A lithium pouch of 2.8 g stands on edge in the hub of a toy that spins at about 2,000 rpm and gets dropped from 1.5 m. Sideways it is held by walls. Upward it is not: between the card on its top and the underside of the circuit board there is a gap of 3.75 mm, and the cell would hammer the board.

Fill that gap so that the cell stays down. The top of the cell is 7 mm wide. Only the last 8.8 mm at one end are free, because a charging socket hangs over the rest. The pouch may swell a little with age and must not be squeezed hard. The board comes down from above after your part is in place, and the part must not move meanwhile. We build 300,000 toys a year.

The filler has to press at every tolerance and still yield to a swelling pouch, which calls for soft foam. A rigid post would either rattle or dent the foil.

The block is 4.8 mm high when free. The board squeezes it to 3.75 mm, by about a fifth, so it keeps pressing if the gap comes out a few tenths larger.

In plan it is 5 x 5 mm. That fits the 7 mm width with room for placing errors, and leaves nearly 4 mm to the socket when it stands at the cell's end. It is also slightly wider than it is tall, which helps it to stand as the board comes down. Corners are rounded to 1 mm.

Adhesive on one face keeps it on the card until then. It is die cut from self-adhesive strip, with a steel-rule die.

The model, in CadQuery:

```python
"""Cell pad."""

import cadquery as cq

PAD_SIZE = (5, 5, 4.8)
PATCH_CORNER = 1


def patch(length, width, thickness):
    return (
        cq.Workplane("XY")
        .rect(length, width)
        .extrude(thickness)
        .edges("|Z")
        .fillet(PATCH_CORNER)
    )


result = patch(*PAD_SIZE)
```
